The elbow of a small robot arm is open at the back, where a motor's end stands out. It needs a cover that comes off for service.

1. The housing's flat rim is 95 × 110 mm outside, with 20 mm corners.
2. It has four M3 threads, 7 mm deep, on a rectangle centred in the rim: 73 mm along the short side, 60 mm along the long one.
3. The motor's end is 35 mm across and stands 19 mm out of the rim's plane. Its axis is 3.5 mm off centre, along the short side.
4. The cover may stand out 28 mm at most, as it swings close past the robot's turret.
5. No load but a hand leaning on it. Indoors, IP40, beside a warm motor; flame-retardant; white.
6. Screw heads must not stand out.
7. 1,500 a year.

At 1,500 a year a moulding pays for its tool, and it comes out white without painting. I use flame-retardant ABS with a 2 mm wall. The tray is 24 mm high, which leaves 22 inside and 3 mm over the motor, and stays under the 28 mm limit.

The sides lean in by 10°, so the part leaves the tool easily. The outer edge has a 16 mm radius and the inner one 14, which keeps the wall even round the bend.

Each screw sits at the bottom of a well, on a 3 mm seat, so its head is hidden and an M3 × 8 still has 5 mm in the thread. The wells are 7 mm across at the seat and widen outward for draft. The posts round them have walls of about 1.8 mm, close to the main wall, to limit sink marks, and they join the seats to the tray.

The model, in CadQuery:

```python
"""Elbow cover, in its place on the arm: the origin is on the elbow's axis, the rim's plane lies at z = -67
with its centre at x = -86.5, y = 0, and the cover stands out toward -z."""

import cadquery as cq

CLEAR = {2: 2.4, 2.5: 2.9, 3: 3.4, 4: 4.5, 5: 5.5, 6: 6.6}  # ISO 273
COVER_WALL = 2  # mouldings
ELBOW_ROW = (-67, -134, -39, 55)  # z, x from, x to, half width
ELBOW_BACK = ELBOW_ROW[0]
ELBOW_CORNER = 20
ELBOW_COVER_H, ELBOW_COVER_R = 24, 16
ELBOW_COVER_SCREWS = [(x, y) for x in (-123, -50) for y in (30, -30)]  # x, y; the motor's end stands between them
COVER_SEAT = 3
SCREW, WELL, WELL_H = 3, 7, 26


def spun(points):
    """A body of revolution from (radius, depth) points, closed to its axis; depth runs toward -z."""
    profile = [(0, points[0][1]), *points, (0, points[-1][1])]
    return (
        cq.Workplane("XZ")
        .polyline([(r, -depth) for r, depth in profile])
        .close()
        .revolve(360, (0, 0, 0), (0, 1, 0))
    )


def elbow_cover_body(wall=0):
    z, x0, x1, half = ELBOW_ROW
    section = (
        cq.Sketch()
        .rect(x1 - x0 - 2 * wall, 2 * (half - wall))
        .vertices()
        .fillet(ELBOW_CORNER - wall)
        .reset()
    )
    under = cq.Plane(origin=((x0 + x1) / 2, 0, z), xDir=(1, 0, 0), normal=(0, 0, -1))
    return (
        cq.Workplane(under)
        .placeSketch(section)
        .extrude(ELBOW_COVER_H - wall, taper=10)
        .faces("<Z")
        .edges()
        .fillet(ELBOW_COVER_R - wall)
    )


# The recesses in which the cover's screws sit, and the posts around them
hole, r = CLEAR[SCREW] / 2, WELL / 2
well = spun([(hole, 0), (hole + 0.05, COVER_SEAT), (r, COVER_SEAT), (r + 1, WELL_H)])
post_r = r + 0.8 * COVER_WALL
post = spun([(post_r, -3), (post_r + 1.2, WELL_H)])

room = elbow_cover_body(COVER_WALL)
for x, y in ELBOW_COVER_SCREWS:
    room = room.cut(post.translate((x, y, ELBOW_BACK)))

shell = elbow_cover_body().cut(room)
for x, y in ELBOW_COVER_SCREWS:
    shell = shell.cut(well.translate((x, y, ELBOW_BACK)))

result = shell
```
